A welding robot hangs on a steel head that is bolted to two box columns. Each column ends in a horizontal cap plate that juts out past the column's front face. This part supports the overhang from below.

- The cap is 20 mm thick and 310 mm wide, and overhangs the column's flat front face by 60 mm.
- Two M20 bolt heads with 37 mm washers sit under the overhang, 34 mm out from the column and 120 mm either side of its centreline. A wrench must reach them.
- When the arm brakes at full stretch, the head presses about 10 kN down on the overhang at the bolt line.
- The column's face is free for 400 mm below the cap.
- It stands indoors, among grinding dust.
- 400 a year.

The 10 kN acts 34 mm out, so the overhang sees 340 N m. The cap alone would carry that at 16 MPa (340,000 / 20,667 mm³). Strength isn't the question. Nor is stiffness: at the bolt line the bare cap would bend down by only 0.003 mm (10,000 x 34³ / (3 x 210,000 x 206,667)). The 10 kN doesn't need a rib; this one is a reserve for rougher loads, such as a head that is set down hard on the overhang.

The reserve is one upright gusset on the centreline, 120 mm from either bolt, so the wrench has room. It is 12 mm S355, laser cut and welded to cap and column. It reaches 55 mm out, 5 mm short of the cap's edge, and 200 mm down. At the column its section is 12 x 200 mm, which gives 4 MPa. The long leg spreads the push over the column's thin face. Both tips are cut blunt, 12 mm wide, because a sharp tip would burn away under the weld.

The part in FreeCAD (millimetres):

```python
"""Cap rib, drawn lying flat: the origin is in the corner between cap and column, -x points out from the column's face, -y points down, and the thickness runs along z."""

import math
import FreeCAD as App
import Part
from FreeCAD import Vector


def flat_plate(thick, shape):
    """A plate from z = 0 up. shape: list of corners."""
    points = [Vector(u, v, 0) for u, v in shape]
    face = Part.Face(Part.makePolygon(points + points[:1]))
    return face.extrude(Vector(0, 0, thick))


PLATE = 12


def gusset(across, high):
    return [(0, 0), (across, 0), (across, math.copysign(12, high)), (math.copysign(12, across), high), (0, high)]


def make_cap_rib():
    return flat_plate(PLATE, gusset(-55, -200))


result = make_cap_rib()
Part.show(result)
```
